After it has released a breaker's closing springs, a latch must be turned back through up to 18° and kept home with about 65 N mm. The latch pivots on an axle with a 15 mm sleeve and begins 26 mm from the left frame plate's inner face; it offers a 2 mm hole 15 mm from the pivot, 9° forward of straight up, which moves to the rear as the latch releases, while the plate offers an M5 screw 22 mm straight above the pivot that stands 7 mm out of its inner face. Production is 1,500 a year, and each piece sees 10,000 operations in greased surroundings at -25 to +40 °C.

Plate and latch lie 26 mm apart along the axle, so a torsion spring round the sleeve can bridge them. It is coiled from 1.2 mm spring steel wire.

The mean diameter of 18 mm leaves 0.9 mm all round the sleeve. The 6.7 turns are wound open, at 2.7 mm pitch, and so span 18 mm of the gap. One leg lies on the front of the screw, 3.5 mm from the plate, halfway along the screw's free length. It reaches 27 mm from the pivot, past the screw. The other is bent along the axle and enters the latch by 5.5 mm.

Left-handed coils wind tighter as the latch releases. With its legs, the rate is 206,000 × 1.2⁴ / (64 × 18 × 6.9) = 54 N mm/rad. Fitted with 70° of preload, the spring gives 66 N mm, and 83 N mm at 18°. The wire then bends at 32 × 83 / (π × 1.2³) = 490 MPa.

CAD program (build123d, mm):

```python
"""Closing latch spring, drawn as fitted, with the latch at home; unloaded, it is wound 70 degrees less.

The origin lies on the latch's pivot, 3.5 mm from the plate's inner face; x runs toward the latch, y to the rear and z up.
"""

import math
from build123d import *

def polar(centre, radius, angle):
    return (centre[0] + radius * math.cos(math.radians(angle)), centre[1] + radius * math.sin(math.radians(angle)))


def heading(start, end):
    return math.degrees(math.atan2(end[1] - start[1], end[0] - start[0]))


def swung(centre, own, angle):
    """Where a point of a lever lies when the lever stands at an angle on its pivot."""
    return polar(centre, math.hypot(*own), heading(AXIS, own) + angle)


def meet(a, from_a, b, from_b):
    """The place at these distances from a and b, to the left of the way from a to b."""
    apart = math.dist(a, b)
    return polar(a, from_a, heading(a, b) + math.degrees(math.acos((from_a**2 + apart**2 - from_b**2) / (2 * from_a * apart))))


AXIS = (0, 0)
MAIN = (60, 134)
CLOSING_PIVOT = (114, 183)
HOLD_R = 30
LATCH_REACH = math.sqrt(math.dist(MAIN, CLOSING_PIVOT) ** 2 - HOLD_R**2)
HELD_AT = meet(MAIN, HOLD_R, CLOSING_PIVOT, LATCH_REACH)
CLOSING_ANGLE = heading(CLOSING_PIVOT, HELD_AT)
LATCH_EAR = (-2, -15)
CLOSING_SPRING_TIPS = [polar(AXIS, 27, 104), swung(AXIS, LATCH_EAR, CLOSING_ANGLE)]
CLOSING_SPRING = (1.2, 9, -6, 2.7, CLOSING_SPRING_TIPS, (-3, 28))


def wire_section(path, d):
    with BuildSketch(Plane(path @ 0, z_dir=path % 0)) as section:
        Circle(d / 2)
    return section.sketch


def bent_wire(d, line):
    with BuildPart() as rod:
        sweep(wire_section(line, d), line)
    return rod.part


def torsion_line(d, radius, turns, pitch, tips, hooks):
    """Coils along x from 0, left-handed if the turns are negative. Each leg runs out to its tip, and is bent there along x to its hook."""
    hand = math.copysign(1, turns)
    first, last = (heading(AXIS, tip) + way * hand * math.degrees(math.acos(radius / math.hypot(*tip))) for tip, way in zip(tips, (1, -1)))
    height = pitch * (abs(turns) + hand * (last - first) % 360 / 360)
    with BuildLine() as path:
        coils = Helix(pitch, height, radius, lefthand=hand < 0)
        for end in (0, 1):
            knee = swung(AXIS, tips[end], -first)
            FilletPolyline(coils @ end, (*knee, end * height), (*knee, hooks[end]), radius=1.5 * d)
    return Plane((0, 0, 0), x_dir=(0, *polar(AXIS, 1, first)), z_dir=(1, 0, 0)).from_local_coords(path.wire())


sizes = CLOSING_SPRING

result = bent_wire(sizes[0], torsion_line(*sizes))
```
